Design the wheel that releases a metronome's train one beat at a time and pushes its pendulum. 100,000 a year. Datum: the wheel's axis, which runs left to right, at the plane of the pendulum's axis; rightward positive.

The pendulum's axis runs front to back, 15.5 mm below. On it sits a steel disc, 8 mm across and 0.3 mm thick, square to that axis and in line with yours. It has one notch, 50° wide, open at the top when the pendulum is upright, with its floor at 2.2 mm radius. Give 30 beats a turn, and push from roughly 10° before upright to 15° after. In between, the wheel must rest on the oiled disc with little drag.

A nylon gear 17.5 mm above drives you at 6 to 1, counter-clockwise seen from the right: 60 teeth, module 0.5, shift −0.4, from −9.8 to −7.5 mm. Its drum, 13.5 mm in radius, reaches −3.1 mm. A pawl passes at +3.2 mm. The shaft is a steel pin, 1.5 × 20 mm. End faces are at −10.2 and +4.9 mm. Worst loads: 13.3 N from the gear, 2.6 N at the disc.

Thirty beats from one notch need teeth on both sides of the pendulum's axis. I use two rows of 15, staggered by 12°, so that each tooth passing the notch drops one of the other row onto the disc.

Tips at 12.8 mm radius pass 2.7 mm from the pendulum's axis. The teeth's square trailing corners, 1.9 mm behind, stand at √(12.8² + 1.9²) = 12.94 mm and come closer: 2.56 mm, which is 0.36 mm above the notch's floor. Each tooth has a flat 0.8 mm wide, then a 45° slope out to 2.2 mm. The notch's edge, 25° from its middle, leaves the flat at 25 − atan(0.8/2.7) = 8.5° before upright, and the slope, whose end comes down to 2.62 mm from the axis, at atan(2.2/2.62) − 25 = 15° after. The flat is undercut 6°, so only the tip rubs, where its lever is short.

Wheel, sleeve and pinion are one acetal moulding, formed over the pin. The pinion's 10 teeth are shifted +0.4, which keeps their roots from being undercut; 13.3 N stresses them to about 39 MPa. The moulding is 14.8 mm long, for 0.3 mm of end shake. A narrow collar at the pinion's end keeps its teeth off the bearing face.

CAD program (FreeCAD, mm):

```python
"""Escape wheel. Pinion, sleeve and wheel in one; the two rows of teeth lie on either side of z = 0."""

from math import acos, cos, degrees, pi, radians, sin, tan
import FreeCAD as App
import Part
from FreeCAD import Vector

ESCAPE_TEETH, ESCAPE_R, RIM_R = 15, 12.8, 10.8
TOOTH_W, TOOTH_L, TOOTH_FLAT, TOOTH_SLOPE, TOOTH_RAKE = 2.2, 1.9, 0.8, 1.4, 6
ESCAPE_PIN_D = 1.5
THRUST_R = 1.3
THRUST_COLLAR = 0.25
THRUST_BOSS = 0.5
SHAKE = 0.3
MODULE = 0.5
PINION_TEETH = 10
SHIFT = 0.4
BACKLASH = 0.1
GEAR_W = 2.3
BARREL_X = -9.8
LIMB_XS = (-11.4, 6.6)
CHEEK_T = 1.2
ESCAPE_XS = (LIMB_XS[0] + CHEEK_T + SHAKE / 2, LIMB_XS[1] - CHEEK_T - THRUST_BOSS - SHAKE / 2)  # the escape wheel's ends

O, Z = Vector(0, 0, 0), Vector(0, 0, 1)


def polar(r, angle):
    return Vector(r * cos(radians(angle)), r * sin(radians(angle)), 0)


def polygon(points):
    return Part.Face(Part.makePolygon(points + points[:1]))


def gear(teeth, shift, addendum, width):
    """Involute teeth of 20 degrees, one of them on +y."""
    pitch = MODULE * teeth / 2
    base, root, tip = pitch * cos(radians(20)), pitch + MODULE * (shift - 1.25), pitch + MODULE * (shift + addendum)
    involute = lambda r: tan(acos(base / r)) - acos(base / r)
    thick = MODULE * (pi / 2 + 2 * shift * tan(radians(20))) - BACKLASH / 2
    half = lambda r: degrees(thick / 2 / pitch + involute(pitch) - involute(max(r, base)))
    outline = []
    for k in range(teeth):
        a = 90 + 360 * k / teeth
        following = a + 360 / teeth
        outline += [
            Part.Arc(polar(root, a - half(root)), polar(pitch, a - half(pitch)), polar(tip, a - half(tip))).toShape(),
            Part.LineSegment(polar(tip, a - half(tip)), polar(tip, a + half(tip))).toShape(),
            Part.Arc(polar(tip, a + half(tip)), polar(pitch, a + half(pitch)), polar(root, a + half(root))).toShape(),
            Part.LineSegment(polar(root, a + half(root)), polar(root, following - half(root))).toShape(),
        ]
    return Part.Face(Part.Wire(outline)).extrude(Vector(0, 0, width))


pinion_end, web = BARREL_X + GEAR_W + 0.9, 0.7
left, right = ESCAPE_XS
pinion_start = left + THRUST_COLLAR

profile = [(0, left), (THRUST_R, left), (THRUST_R, pinion_end), (3.2, pinion_end), (3.3, -web), (RIM_R - 1.2, -web), (RIM_R - 1.1, -TOOTH_W), (RIM_R, -TOOTH_W),
           (RIM_R, TOOTH_W), (RIM_R - 1.1, TOOTH_W), (RIM_R - 1.2, web), (2.6, web), (2.5, right), (0, right)]
wheel = polygon([Vector(x, 0, z) for x, z in profile]).revolve(O, Z, 360)
# the web's corners with the sleeve and the rim
corners = [e for e in wheel.Edges if isinstance(e.Curve, Part.Circle) and abs(e.Curve.Center.z) < web + 0.1]
wheel = wheel.makeFillet(0.4, corners)
# the rim's seam runs between two teeth
wheel = wheel.rotated(O, Z, 90 / ESCAPE_TEETH)

pinion = gear(PINION_TEETH, SHIFT, 0.9, pinion_end - pinion_start)
wheel = wheel.fuse(pinion.rotated(O, Z, 180 / PINION_TEETH).translated(Vector(0, 0, pinion_start)))

# rests on its flat, and gives the impulse with its slope
section = [(0, 0), (0, TOOTH_FLAT), (-TOOTH_SLOPE, TOOTH_W), (-TOOTH_L, TOOTH_W), (-TOOTH_L, 0)]
tooth = polygon([Vector(x, -(RIM_R - 0.5), z) for x, z in section]).extrude(Vector(0, -(ESCAPE_R - RIM_R + 0.5), 0))
# the flat is undercut, so that only its tip rubs on the pallet
undercut = polygon(
    [Vector(0, -ESCAPE_R, 0), Vector(0, 0, 0), Vector(-ESCAPE_R * tan(radians(TOOTH_RAKE)), 0, 0)]
).extrude(Vector(0, 0, TOOTH_W))
tooth = tooth.cut(undercut)
mirrored = tooth.mirror(O, Z)

teeth = []
for k in range(ESCAPE_TEETH):
    angle = 360 * k / ESCAPE_TEETH
    teeth.append(tooth.rotated(O, Z, angle))
    teeth.append(mirrored.rotated(O, Z, angle + 180 / ESCAPE_TEETH))
wheel = wheel.multiFuse(teeth)

pin_hole = Part.makeCylinder(ESCAPE_PIN_D / 2, right - left + 2, Vector(0, 0, left - 1))
result = wheel.cut(pin_hole).removeSplitter()
Part.show(result)
```
